A right hand lifts and rolls a full chocolate pot by this grip.

1. It fits a copper socket. Lengths are along the handle from the pot's wall: the bore is 13.2 mm across at 17 mm and 19.3 mm at 48.6 mm, a straight taper of 5.5° a side. The socket's turned-out mouth ends at 51 mm.
2. The space inside the socket below 16 mm stays free, as it drains there.
3. A 2.5 mm copper nail passes through socket and grip at 43 mm, 40° round from the underside.
4. The hand needs 100 mm and may lift with 50 N at 120 mm.
5. The socket gets hot; the hand must not. Steam and washing are daily.
6. The tip stays within 190 mm.
7. It must never loosen. Black, period look, 1,000 a year.

Beech insulates, turns cleanly and looks right. It is turned with the grain along the axis and lacquered black all over, the tenon included.

The tenon copies the socket's taper and starts at 16 mm. It is 0.08 mm oversize on the diameter, in wood dried to 4% moisture, so room air and washing swell it tighter. The shoulder stands at 55 mm, nearly 4 mm off the socket's mouth, so the taper can draw tight before anything else touches. A 2.3 mm pilot lets the nail bite without splitting the wood. It is drilled through the socket's nail holes once the taper is tight, as 0.05 mm on the tenon's radius shifts the grip 0.5 mm along.

Beyond the shoulder are 115 mm, of which 108 mm are free for the hand. A 29 mm bead stops it from sliding toward the hot socket. The grip then narrows to 15 mm and swells to a 29 mm bulb that fills the palm. At the socket's mouth the lift gives 50 × 0.98 × 71.4 / 711 = 5 MPa, which is low for beech. The tip ends at 170 mm.

The part in CadQuery (millimetres):

```python
"""Grip."""

from math import cos, radians, tan
import cadquery as cq

THICK = 1.5  # sheet of the socket
BOSS_BORE = 14
BOSS_H = 5.6
SOCKET_L, SOCKET_TAPER = 51, 5.5  # a wrapped cone, BOSS_BORE across its outside at BOSS_H from the pot's wall
TENON_L, TENON_LEAD = 35, 1
TENON_TIGHT = 0.04  # on the radius, in wood dried to 4% moisture, so that use can only swell it
BEAD_AT, BEAD_R, BEAD_W = 55, 14.5, 6.5  # the shoulder stands off, so that the taper can draw tight
BEAD_ROOT_R, GRIP_BASE_R = 12.8, 13.5  # a groove parts the bead from the grip
GRIP = [(5, 88, 70), (17.5, 144, 55), (5, 170, 4)]  # corners (r, length, radius): neck, bulb, tip
GRIP_END_R = 2
NAIL_AT, NAIL_TURN = 43, -40
NAIL_PILOT = 2.3


def socket_r(length):
    """Outside radius of the socket's cone."""
    return BOSS_BORE / 2 + (length - BOSS_H) * tan(radians(SOCKET_TAPER))


def on_socket(turn, length):
    """A place on the socket, so many degrees from its underside, with its z pointing outward."""
    return cq.Location((0, 0, 0), (0, 0, 1), turn) * cq.Location(
        (socket_r(length), 0, length), (0, 1, 0), 90 + SOCKET_TAPER
    )


NAIL = on_socket(NAIL_TURN, NAIL_AT)


def rounded(line, start, corners, end):
    """The line drawn on from start to end through corners (x, y, radius)."""
    points = [cq.Vector(*p[:2]) for p in (start, *corners, end)]
    for before, corner, after, (_, _, radius) in zip(points, points[1:], points[2:], corners):
        back, ahead = (before - corner).normalized(), (after - corner).normalized()
        reach = radius / tan(back.getAngle(ahead) / 2)
        p, q = corner + back * reach, corner + ahead * reach
        line = line.lineTo(p.x, p.y).tangentArcPoint((q.x, q.y), relative=False)
    return line.lineTo(*end)


def grip_line():
    """The outline of the grip, from the tenon's end over the bead to the tip."""
    start, base = SOCKET_L - TENON_L, BEAD_AT + BEAD_W
    r0, r1 = (socket_r(s) - THICK / cos(radians(SOCKET_TAPER)) + TENON_TIGHT for s in (start + TENON_LEAD, BEAD_AT))
    tenon = [(r0 - TENON_LEAD, start), (r0, start + TENON_LEAD), (r1, BEAD_AT), (BEAD_ROOT_R, BEAD_AT)]
    groove = (GRIP_BASE_R, base + GRIP_BASE_R - BEAD_ROOT_R)
    line = (
        cq.Workplane("XZ")
        .polyline([(0, start), *tenon])
        .threePointArc((BEAD_R, BEAD_AT + BEAD_W / 2), (BEAD_ROOT_R, base))
        .lineTo(*groove)
    )
    return rounded(line, groove, GRIP, (GRIP_END_R, GRIP[-1][1]))


grip = grip_line().lineTo(0, GRIP[-1][1]).close().revolve(360, (0, 0), (0, 1))
nail_hole = cq.Workplane(cq.Plane(NAIL)).circle(NAIL_PILOT / 2).extrude(4 * BEAD_R, both=True)

result = grip.cut(nail_hole)
```
